One straight rod guides the tip ejector of a pipette and also serves as the axle of two small counter pinions. It goes in last, from below, and must stay in without a further part.

Heights are from the underside of the frame's lowest eye. That eye is 2.04 mm in bore and 2.5 mm long. Open half eyes of 1.03 mm radius support the rod at 20 to 22.4 mm and 45.6 to 49 mm. They open to one side up to 47.3 mm, and to the opposite side above that. The pinions, bore 2.1 mm, sit from 28.4 to 41.4 mm. The ejector's arm has two eyes of 2.16 mm bore, at 18 to 20 and 54 to 56 mm, and slides 5 mm down. Each may press sideways with 10 N. A coil spring of 2.4 mm inside diameter sits round the rod above the lowest eye.

Below the eye the arm leaves a passage 3.1 mm wide. The rod meets ethanol and damp hands. We build 50,000 a year.

At 50,000 a year a headed wire pin is cheaper than a turned one, and 316 stainless keeps a smooth running surface without plating.

The shank is 2 mm in diameter and 57 mm long, so it ends 1 mm past the arm's upper eye. The worst load comes when the arm tilts and its lower eye presses toward the open side of the lower half eye, which then gives no support. The rod spans 44.8 mm, from the top of the lowest eye at 2.5 mm to 47.3 mm, with 10 N at 19 mm and 10 N the other way at 55 mm. The lowest eye takes 10 N × (28.3 + 7.7) / 44.8 = 8.04 N, which bends the rod with 8.04 N × 16.5 mm = 133 N mm, or 169 MPa at 2 mm diameter. Even soft 316 yields only at about 205 MPa, and drawn wire well above that.

The top 0.8 mm tapers to 1.1 mm across, to find the row of eyes and pinions on the way up.

A knurl 2.1 mm in diameter runs for 2.3 mm under the head. It bites into the 2.04 mm eye only at the end of the push; the rest of the rod slips through. The head, 2.8 mm wide and 0.6 mm thick, lands on the eye, sets the depth and passes the arm's passage.

The part in CadQuery (millimetres):

```python
"""Guide rod."""

import cadquery as cq

FRAME_Z = 6
ROD_D = 2
ROD_TOP = 63
KNURL_D = 2.1
ROD_HEAD = (2.8, 0.6)

# (radius, height)
ROD = ((0, -ROD_HEAD[1]), (ROD_HEAD[0] / 2, -ROD_HEAD[1]), (ROD_HEAD[0] / 2, 0), (KNURL_D / 2, 0), (KNURL_D / 2, 2.3), (ROD_D / 2, 2.5),
       (ROD_D / 2, ROD_TOP - FRAME_Z - 0.8), (0.55, ROD_TOP - FRAME_Z), (0, ROD_TOP - FRAME_Z))

result = cq.Workplane("XZ").polyline(ROD).close().revolve(360, (0, 0, 0), (0, 1, 0))
```
